This arm turns a walking robot's leg linkage: it sits on the last 10 mm of a 15 mm steel shaft, which has a flat leaving 14 mm across, and carries a pin for an M6 screw at 32 mm radius. A spacer bears on its inner face and a 16 mm shim ring on its outer face at the pin, both faces being square to the shaft and the outer one flush with the shaft's end; the pin's M6 lock nut lies on the inner face. The motor gives up to 3.2 N m, a hard step puts 150 N on the pin in a plane 17 mm beyond the outer face, the turning is endless, and two are needed each year in a dry hall.

The arm has to pass 3.2 N m from a flatted shaft and stay square under a load that acts outside its own plane. It is cut by laser from 10 mm 6061, with bore, pin hole and thread made in one jig, and painted black.

An M5 set screw opposite the pin presses on the shaft's flat. At a friction of 0.15 it needs 3.2 / (0.15 × 0.014) = 1.5 kN to hold the motor's torque. A hard step square to the arm twists the hub more, with 150 × 0.032 = 4.8 N m, and needs 4.8 / (0.15 × 0.014) = 2.3 kN, which about 2.5 N m on the screw's key gives. The 10 mm thickness leaves 2.5 mm either side of its thread, and a hub of 15 mm radius gives it 7.5 mm of length.

The pin end has a radius of 11 mm, which covers the shim and the nut. Straight flanks join the two rounds.

The offset load bends the section through the 6.2 mm pin hole: 150 × 22 / (15.8 × 100 / 6) = 13 MPa. A 0.4 mm lead-in on the inner face helps the bore onto the shaft.

The model, in FreeCAD:

```python
"""Crank."""

from math import asin, cos, sin
import FreeCAD as App
import Part
from FreeCAD import Vector

LEAD_IN = 0.4
CRANK_R = 32
BEARING_ID = 15
CRANK_T, CRANK_HUB_R, CRANK_END_R = 10, 15, 11
PIN_BORE = 6.2

lean = asin((CRANK_HUB_R - CRANK_END_R) / CRANK_R)
hub = Vector(sin(lean), cos(lean), 0) * CRANK_HUB_R
end = Vector(sin(lean), cos(lean), 0) * CRANK_END_R + Vector(CRANK_R, 0, 0)
hub_low, end_low = Vector(hub.x, -hub.y, 0), Vector(end.x, -end.y, 0)

outline = Part.Wire([
    Part.Arc(hub, Vector(-CRANK_HUB_R, 0, 0), hub_low).toShape(),
    Part.LineSegment(hub_low, end_low).toShape(),
    Part.Arc(end_low, Vector(CRANK_R + CRANK_END_R, 0, 0), end).toShape(),
    Part.LineSegment(end, hub).toShape(),
])
crank = Part.Face(outline).extrude(Vector(0, 0, CRANK_T))

crank = crank.cut(Part.makeCylinder(BEARING_ID / 2, CRANK_T + 2, Vector(0, 0, -1)))
crank = crank.cut(Part.makeCone(BEARING_ID / 2 + LEAD_IN, BEARING_ID / 2, LEAD_IN))
crank = crank.cut(Part.makeCylinder(PIN_BORE / 2, CRANK_T + 2, Vector(CRANK_R, 0, -1)))
crank = crank.cut(Part.makeCylinder(5 / 2, CRANK_HUB_R + 1, Vector(0, 0, CRANK_T / 2), Vector(-1, 0, 0)))

result = crank
Part.show(result)
```
